A table frame with two parallel legs would lean sideways if its clamps gave, and this part keeps it square. It links two M10 bolts: one at the rear leg's foot, the other 342.5 mm further forward and 598 mm higher, on the panel between the legs. Washers bring both bearing faces into one plane. Operators push stock sideways at table level with up to 200 N, toward either side, and one frame may have to take it all. The frame stands in a dusty workshop. Make 450 a year.

The bolts are √(342.5² + 598²) = 689 mm apart, and a 200 N sideways push becomes 200 × 689 / 342.5 = 402 N along the brace. As both faces lie in one plane, a straight flat strap will do, with no bends.

It is 25 × 4 mm S235 with round ends, laser-cut and powder coated. In tension, the 14 × 4 mm beside the 11 mm hole sees 7 MPa. Compression decides the thickness: the strap buckles at about 580 N, 1.4 times the load. At 3 mm that would fall to about 245 N, and the strap would bow under an ordinary push.

CAD program (build123d, mm):

```python
"""Brace."""

import math
from build123d import *

CLEAR = {3: 3.4, 4: 4.5, 5: 5.5, 6: 6.6, 8: 9, 10: 11, 12: 13.5}
TABLE_W = 406
HEAD_PLAY = 1.5
HEAD_D = TABLE_W + HEAD_PLAY
BRACE_W, BRACE_T, BRACE_FOOT, BRACE_TOP = 25, 4, (19, 30), (46, 628)
BRACE_RUN, BRACE_RISE = HEAD_D - BRACE_FOOT[0] - BRACE_TOP[0], BRACE_TOP[1] - BRACE_FOOT[1]


def both(*sizes):
    """All points with the given sizes to either side of the middle."""
    return [(sign * sizes[0], *rest) for sign in (-1, 1) for rest in (both(*sizes[1:]) if sizes[1:] else [()])]


length = math.hypot(BRACE_RUN, BRACE_RISE)
with BuildPart() as part:
    with BuildSketch():
        SlotCenterToCenter(length, BRACE_W)
        with Locations(*((x, 0) for x, in both(length / 2))):
            Circle(CLEAR[10] / 2, mode=Mode.SUBTRACT)
    extrude(amount=BRACE_T)

result = part.part
```
